A bather pulls this knob up to send the water from the bath spout to the hand shower. Heights are from the shoulder of the rod that it sits on.

- Rod: M4×0.7 male thread from 1.3 to 6 mm above the shoulder.
- The rod comes out of a fixed neck, 12.5 mm thick, whose top is 1 mm below the shoulder at rest. The knob rises 5 mm and must still cover the neck's end.
- The spout's surface is about 20 mm below the shoulder.
- The tap's lever passes overhead, 27 mm or more above the shoulder. Fingers need to fit between.
- Pull: 45 N at 3 bar, up to 141 N at 10 bar, with wet, soapy fingers.
- Always in sight, and cleaned often.
- 30,000 a year.

Wet fingers need an edge to pull on. The knob therefore has two rounded beads, 21.4 and 23 mm across, above an 18 mm skirt. Fingers hook under them, so the pull does not depend on friction.

The skirt has a 14 mm bore, 0.75 mm clear of the neck all round, and is 10.5 mm deep. With the knob raised 5 mm it still covers 4.5 mm of the neck. The bore's floor seats on the rod's shoulder, and an M4 thread 7.2 mm deep takes the rod's end.

The knob is 22.3 mm high. Its top stands 11.8 mm above the shoulder, which leaves about 15 mm under the lever at rest and 10 mm when pulled.

Everything is round, so it is turned from brass CW617N bar: skirt and thread first, then crown and beads. Chrome gives the finish.

CAD program (OpenSCAD, mm):

```openscad
// Diverter knob, upright; z = 0 is the skirt's lower end, 10.5 mm below the rod's shoulder.

$fn = 96;

STEM_THREAD = [4, 0.7];
KNOB_D = 18;
KNOB_H = 22.3;
KNOB_BEADS = [21.4, 23];
KNOB_BORE = 14;
KNOB_DEEP = 10.5;
KNOB_TAP = 7.2;

ARC_STEPS = 12;
eps = 0.01;

module bore(d, depth) {
    translate([0, 0, -eps])
        cylinder(d = d, h = depth + eps);
}

function xy(c) = [c[0], c[1]];
function unit(v) = v / norm(v);

// Points of the arc of radius r that rounds corner p between its neighbours a and b.
function fillet(a, p, b, r) =
    let (
        u = unit(a - p),
        w = unit(b - p),
        half = acos(u * w) / 2,
        centre = p + unit(u + w) * r / sin(half),
        first = p + u * r / tan(half) - centre,
        start = atan2(first[1], first[0]),
        sweep = sign(cross(w, u)) * (180 - 2 * half)
    )
    [for (i = [0 : ARC_STEPS])
        let (t = start + sweep * i / ARC_STEPS)
        centre + r * [cos(t), sin(t)]];

// Outline through corners [u, v] or [u, v, radius].
function outline(corners) =
    let (n = len(corners))
    [for (i = [0 : n - 1])
        let (c = corners[i])
        each len(c) == 3
            ? fillet(xy(corners[(i + n - 1) % n]), xy(c), xy(corners[(i + 1) % n]), c[2])
            : [c]];

// Revolves corners [r, z] about the z axis.
module turn(corners) {
    rotate_extrude()
        polygon(outline(corners));
}

KNOB_OUTLINE = [
    [KNOB_D / 2 - 0.3, 0], [KNOB_D / 2, 0.3], [KNOB_D / 2, 13.8, 0.6],
    [KNOB_BEADS[0] / 2, 14.6, 1.3], [KNOB_BEADS[0] / 2, 16.3, 1.5],
    [9.3, 17.7, 0.6], [KNOB_BEADS[1] / 2, 18.8, 1.4], [KNOB_BEADS[1] / 2, 20.9, 1.4],
    [5, KNOB_H, 35], [0, KNOB_H]
];

module knob() {
    difference() {
        turn(concat([[0, 0]], KNOB_OUTLINE));
        bore(KNOB_BORE, KNOB_DEEP);
        bore(STEM_THREAD[0], KNOB_DEEP + KNOB_TAP);
        bore(STEM_THREAD[0] - STEM_THREAD[1], KNOB_DEEP + KNOB_TAP + 1.5);
    }
}

knob();
```
